Needed: 60,000 axles a year for the free-running wheels of a pool cleaner, one wheel to each. The axle is held in a moulded ASA boss, 14.5 mm in diameter and at least 15 mm deep, whose outer face is the datum. The wheel's plastic hub, 13.5 mm in diameter, occupies the space from 1.7 to 16.0 mm outward and turns directly on the axle, wet and without grease. Both bores will be made to suit the axle. A cleaner set down full of water puts 25 N on the wheel, 17.5 mm out, and knocks may be ten times that. The wheel must come off for service, and a cap closes the hub 25 mm out.

The plastic round the axle sets its size, not the steel. At 8 mm diameter and 14 mm of grip, 25 N presses the boss with about 2.6 MPa, so a tenfold knock stays near 26 MPa, within ASA's strength. The steel itself sees about 9 MPa.

Cold heading suits a short pin with a collar at this volume, and 316 stands the chlorine. The collar, 12 mm across and 1.5 mm thick, stops the axle at the boss's face and keeps the hub off it. The running part is 7.95 mm in diameter and ends at 16.2 mm. That leaves the 14.3 mm hub 0.4 mm of end play between the collar and a washer.

An M4 thread, 9 mm deep, takes the screw that holds the washer, so the wheel comes off with a screwdriver. Both ends are chamfered 0.5 mm to enter their bores.

The part in CadQuery (millimetres):

```python
"""Stub axle."""

import cadquery as cq

AXLE_D = 8
AXLE_GRIP = 14
AXLE_COLLAR = (12, 1.5)
AXLE_L = 16.2
AXLE_TAP = 9


def turned(profile):
    """A profile of (radius, z), revolved."""
    return cq.Workplane("XZ").polyline(profile).close().revolve(360, (0, 0, 0), (0, 1, 0))


AXLE_RUN, AXLE_LEAD, AXLE_DRILL = AXLE_D - 0.05, 0.5, 12
AXLE_PROFILE = [(d / 2, z) for d, z in (
    (0, -AXLE_GRIP), (AXLE_D - 2 * AXLE_LEAD, -AXLE_GRIP), (AXLE_D, AXLE_LEAD - AXLE_GRIP), (AXLE_D, 0), (AXLE_COLLAR[0], 0), AXLE_COLLAR,
    (AXLE_RUN, AXLE_COLLAR[1]), (AXLE_RUN, AXLE_L - AXLE_LEAD), (AXLE_RUN - 2 * AXLE_LEAD, AXLE_L), (0, AXLE_L))]


def make_axle():
    bore = turned([
        (0, AXLE_L), (2, AXLE_L), (2, AXLE_L - AXLE_TAP), (1.65, AXLE_L - AXLE_TAP),
        (1.65, AXLE_L - AXLE_DRILL), (0, AXLE_L - AXLE_DRILL - 1)])
    return turned(AXLE_PROFILE).cut(bore)


result = make_axle()
```
